Between a screw cap and the rim of a slurry bottle, a seal is needed that holds 0.2 bar at 5 to 35 °C against water-based slurry of pH 8.5 to 10.5. Taking the cap's axis as datum, the seal sits against a flat deck in a 24.05 mm bore, above a thread that starts 2 mm below the deck and is 21.85 mm across its crest, and must stay there when the cap is off. The bottle's rim is a flat land from 17.5 to 21.5 mm in diameter, true within 0.1 mm, and the cap presses on it with 230 to 420 N. A 3 mm outlet in the middle of the deck must stay open. The line uses 200,000 a year.

A rim 0.1 mm out of flat calls for a seal that gives by several times that. Closed-cell polyethylene foam does so, soaks up no slurry and bears the alkali. A plain ring can be die-cut from strip.

- Thickness: 1.5 mm. Squeezed by about 0.5 mm, it still follows a 0.1 mm error all round.
- Outside: 24.2 mm, which is 0.15 mm tight in the bore. The thread's smaller crest also keeps it from dropping out.
- Inside: 16 mm, so the foam reaches 0.75 mm past the land's inner edge and stays well clear of the outlet.

The land's 122 mm² sees 1.9 to 3.4 MPa, so the foam must be firm, about 0.4 g/mL. Its squeeze over that range is still to be measured.

CAD program (build123d, mm):

```python
"""Liner."""

from build123d import *

LINER_D = 24.2
LINER_BORE = 16
LINER_T = 1.5

with BuildPart() as liner:
    with BuildSketch():
        Circle(LINER_D / 2)
        Circle(LINER_BORE / 2, mode=Mode.SUBTRACT)
    extrude(amount=LINER_T)

result = liner.part
```
